- Four of these carry a sensor plate ahead of the first frame of a flooded underwater vehicle.
- Plate and frame are both 15 mm aluminium, parallel, with 305 mm between their facing sides.
- Each has four 17 mm holes on a 300 mm radius, in line with each other.
- The plate and its sensors weigh about 28 kg. A forward sonar on it must keep its aim.
- A handling line also pulls on the plate: up to 2 kN sideways on each post.
- Either end must come apart for service, from the outer side of plate or frame.
- Seawater.
- 80 a year.

Stiffness matters more than strength here. With both ends held, 2 kN bends a 40 mm round bar by 0.55 mm and stresses it to about 50 MPa, far below the 276 at which 6061-T6 yields. A 30 mm bar would also hold, but would move three times as far and take the sonar with it.

So the post is a plain 40 mm bar, faced on the lathe to 305 mm. Square, equal ends keep the plate parallel to the frame.

Each end is tapped M16, 30 mm deep. A 40 mm long screw through 15 mm of plate reaches 25 mm in, and 12 mm of wall stays round the thread. The edges are chamfered 1 mm.

Anodising guards the bar, which is aluminium like its neighbours, so no couple arises between them. The screws are stainless steel and do form one with the bar in seawater, which could seize them. So they go in with medium threadlocker, which fills the threads against the water and still lets hand tools undo them.

The part in build123d (millimetres):

```python
"""Bow post."""

import math
from build123d import *

WEBS, WEB_T = (1410, 2225, 3060, 3485, 4320, 4745, 5525), 15  # fore faces
BOW_PLATE_Y = 1090
POST_D = 40
POST_THREAD = 30
EDGE = 0.5
PITCH = {4: 0.7, 5: 0.8, 6: 1, 8: 1.25, 10: 1.5, 12: 1.75, 16: 2}
DOWN = (Align.CENTER, Align.CENTER, Align.MAX)
FLIP = Rot(0, 180, 0)


def lifted(places, z):
    return [place * Pos(0, 0, z) for place in places]


POST_L = WEBS[0] - BOW_PLATE_Y - WEB_T
POST_ENDS = [Pos(0, 0, POST_L), FLIP]


def pockets(places, d, depth):
    with Locations(*places):
        Cylinder(d / 2, depth, align=DOWN, mode=Mode.SUBTRACT)


def blind_threads(places, d, depth):
    """Tapped to depth, and drilled three pitches further."""
    pockets(lifted(places, 1), d, depth + 1)
    pockets(places, d - PITCH[d], depth + 3 * PITCH[d])


def stepped(outside, inside=None, edge=EDGE):
    """The half section of a turned piece with its edges broken; outside and inside run z, diameter, z, diameter, z."""
    def stairs(sizes):
        return [(d / 2, z) for low, d, high in zip(sizes[::2], sizes[1::2], sizes[2::2]) for z in (low, high)]
    points = stairs(outside) + stairs(inside or (outside[0], 0, outside[-1]))[::-1]
    proud = [b for a, b, c in zip(points[-1:] + points, points, points[1:] + points[:1]) if b[0] and (b[0] - a[0]) * (c[1] - b[1]) > (b[1] - a[1]) * (c[0] - b[0])]
    with BuildSketch(Plane.XZ) as section:
        Polygon(*points, align=None)
        if edge:
            chamfer([v for v in section.vertices() if any(math.dist((v.X, v.Y), p) < 1e-6 for p in proud)], edge)
    return section.sketch


with BuildPart() as post:
    revolve(stepped((0, POST_D, POST_L), edge=1), Axis.Z)
    blind_threads(POST_ENDS, 16, POST_THREAD)

result = post.part
```
